- Takes 125 A, continuously, from the lower jaw of a meter socket down to the stab of a breaker. It should also draw heat away from the jaw.
- Datum: jaw screw axis, on the strap's seat; y up, z forward.
- Jaw end: M6 screw at the datum. A shoulder of the insulator stands at y = 9.9.
- Stab end: M6 screw at y = -166, on a seat at z = -17. A ridge stands at y = -175.8.
- On the way it passes an insulating plate, 2 mm thick, centred at y = -92.5. The slot there is 45 mm wide and 6 mm high, centred at z = -15.5.
- For assembly the strap is first bolted to the jaw, then poked down through the slot at a tilt of 16 degrees.
- The other pole runs parallel at 73 mm.
- Quantity: 16,000 a year.

Between its two screws the strap has room to be wider than its ends, and uses it to stay cool. It is 3 mm aluminium 1350, cheap for its conductance and easy to bend, cut in a die and folded on a brake. Tin keeps the joints from oxidising.

- **Ends:** 24 mm wide. At the stab's 6.6 mm hole 52 mm² remains: 125 / 52 = 2.4 A/mm². Across the jaw's hole the strap has already widened to 28 mm, which leaves 64 mm² and 1.9 A/mm².
- **Middle:** 42 mm wide, or 126 mm² and 1.0 A/mm². Each millimetre of length makes 24/42 of the heat of a plain 24 mm bar, and has more surface to lose it from. The slot sets this width: 1.5 mm stays free at each side.
- **Slope:** it drops the 17 mm over a 30 mm run, so both bends are only about 30 degrees. The rest lies flat through the slot, with 1.5 mm above and below. That is also enough for the tilt at assembly.
- **Length:** each end stops 9.5 mm past its hole, within 0.4 mm of shoulder or ridge. The hole adds 0.3 mm of play about its screw, so tightening a screw can turn the strap by up to about 4 degrees. At the jaw, which is bolted first, that would swing the stab's hole about 12 mm aside, so the strap must be held straight while that screw is tightened.

The model, in build123d:

```python
"""Load strap, about the jaw screw's axis. The seat at the jaw, z = 0 in the brief, lies here at z = 102."""

from build123d import *

WIDTH = 1348
DEPTH = 152
SHEET = 1.5
BEND = 2
METER_Y = 494
M6_CLEAR = 6.6
JAW_Y = 38
JAW_L = 19
SEAT_H = 102
STRAP_W, STRAP_T, STRAP_R, LOAD_W = 24, 3, 4, 42
STRAP_END = JAW_L / 2
STAB_Y = 290
STAB_H = 85
CUT = Mode.SUBTRACT
ACROSS = {"x": (Plane.YZ, Vector(1, 0, 0)), "y": (Plane.XZ, Vector(0, 1, 0)), "z": (Plane.XY, Vector(0, 0, 1))}


def prism(sketch, axis, start, end, mode=Mode.ADD):
    """A sketch in the two other coordinates, extruded along the axis."""
    plane, way = ACROSS[axis]
    extrude(Pos(way * start) * (plane * sketch), end - start, dir=way, mode=mode)


def rounded(points, r):
    """The edges of a polyline whose corners are arcs of radius r."""
    points = [Vector(p) for p in points]
    ends = [points[0]]
    with BuildLine() as path:
        for before, corner, after in zip(points, points[1:], points[2:]):
            a, b = (corner - before).normalized(), (after - corner).normalized()
            setback = r * (a - b).length / (a + b).length
            Line(ends[-1], corner - a * setback)
            ends.append(corner + b * setback)
            TangentArc(corner - a * setback, ends[-1], tangent=a)
        Line(ends[-1], points[-1])
    return path.edges()


def strip(edges, axis, start, end, t):
    """Sheet of thickness t about a centre line."""
    with BuildSketch() as section:
        trace(edges, t)
    prism(section.sketch, axis, start, end)


def fold(points, axis, start, end, t=SHEET, r=BEND):
    """Bent sheet through the corners of its centre line."""
    strip(rounded(points, r + t / 2), axis, start, end, t)


def both(points):
    """The right half of a symmetric line, from the middle outward, with its left half before it."""
    return [(-x, y) for x, y in reversed(points)] + list(points)


def outline(points, r=0):
    with BuildSketch() as sketch:
        with BuildLine():
            Polyline(*points, close=True)
        make_face()
        if r:
            fillet(sketch.vertices(), r)
    return sketch.sketch


def holes(d, places, axis="z", start=-WIDTH, end=WIDTH, mode=CUT):
    with BuildSketch() as sketch, Locations(*places):
        Circle(d / 2)
    prism(sketch.sketch, axis, start, end, mode)


def strap(run, bends, width=STRAP_W, t=STRAP_T, r=STRAP_R, end=STRAP_END):
    """A bar for holes at y = 0 and at y = run, which the caller cuts; bends are corners of its underside."""
    way = end if run > 0 else -end
    points = [(-way, bends[0][1]), *bends, (run + way, bends[-1][1])]
    fold([(y, h + t / 2) for y, h in points], "x", -width / 2, width / 2, t, r)


LOAD_RUN = STAB_Y - METER_Y + JAW_Y

neck, wide = STRAP_W / 2, LOAD_W / 2
with BuildPart() as bar:
    strap(LOAD_RUN, [(-24, SEAT_H), (-54, STAB_H)], LOAD_W)
    plan = [(neck, STRAP_END), (neck, 4), (wide, -14), (wide, LOAD_RUN + 50), (neck, LOAD_RUN + 25), (neck, LOAD_RUN - STRAP_END)]
    prism(outline(both(plan), 2), "z", 0, DEPTH, Mode.INTERSECT)
    holes(M6_CLEAR, [(0, 0), (0, LOAD_RUN)])

result = bar.part
```
